- Carries 60 A from a plug-in contact to a switch jaw in one outer phase of a three-pole switch.
- Datum: jaw centre. The plug-in contact's centre is 66 mm along and 9 mm to the side, toward the middle phase.
- The two outer phases mirror each other.
- Jaw and contact each have a flat foot 16 mm long; they sit on opposite faces of this part.
- From the jaw to 41 mm along, it lies on the floor of a straight insulating channel, which narrows from 15.6 mm at the mouth to 14.5 mm at the floor.
- It rests on flat mouldings at one level, which must hold it against plugging forces.
- Dry indoor air, up to 600 V; joints must stay low in resistance.
- 3,000 a year.

The mouldings lie at one level, so the part can stay flat and the 9 mm sidestep can be cut instead of bent. A flat part also turns over: one shape serves both outer phases.

I laser cut it from 3 mm copper and silver plate it for the joints. It is 14 mm wide, which leaves (14.5 - 14) / 2 = 0.25 mm to each channel wall at the floor. The sidestep runs from 44 to 52.5 mm, after the channel has ended and before the contact's foot begins at 58 mm.

Each foot gets two 3.1 mm rivet holes, 7 mm apart, so it can't turn. Two 4.2 mm holes, at 16 and 52.5 mm, take screws into the mouldings near either end.

The straight run is narrowest at the first screw hole: (14 - 4.2) x 3 = 29.4 mm², or 2.0 A/mm² at 60 A. Over its 82.5 mm length the strap loses only about 0.12 W.

The part in CadQuery (millimetres):

```python
"""Outer line strap.

The jaw's centre is at x = 330, y = 0. x runs toward the plug-in contact, y toward the middle phase;
z = 0 is halfway through the thickness.
"""

import math

import cadquery as cq

PLATE = 3
RIVET_HOLE = 3.1
PITCH = 43
STAB_PITCH = 34
STAB_X = 396
LINE_W = 14
JAW_XS = (308, 330)
CONTACT_FOOT = 16
CONTACT_RIVETS = (-3.5, 3.5)
LINE_SCREW_XS = (346, 382.5)
JOGGLE_X = (374, 382.5)

joggle = PITCH - STAB_PITCH

x0 = JAW_XS[1] - CONTACT_FOOT / 2
x1 = STAB_X + 8.5
half = LINE_W / 2
# The mitred corners sit this far along x from the bends of the middle line
miter = half * math.tan(math.atan2(joggle, JOGGLE_X[1] - JOGGLE_X[0]) / 2)

result = (
    cq.Workplane("XY")
    .workplane(offset=-PLATE / 2)
    .polyline(
        [
            (x0, -half),
            (JOGGLE_X[0] + miter, -half),
            (JOGGLE_X[1] + miter, joggle - half),
            (x1, joggle - half),
            (x1, joggle + half),
            (JOGGLE_X[1] - miter, joggle + half),
            (JOGGLE_X[0] - miter, half),
            (x0, half),
        ]
    )
    .close()
    .extrude(PLATE)
    .faces(">Z")
    .workplane(origin=(0, 0, 0))
    .pushPoints([(x + off, y) for x, y in ((JAW_XS[1], 0), (STAB_X, joggle)) for off in CONTACT_RIVETS])
    .hole(RIVET_HOLE)
    .pushPoints(list(zip(LINE_SCREW_XS, (0, joggle))))
    .hole(4.2)
)
```
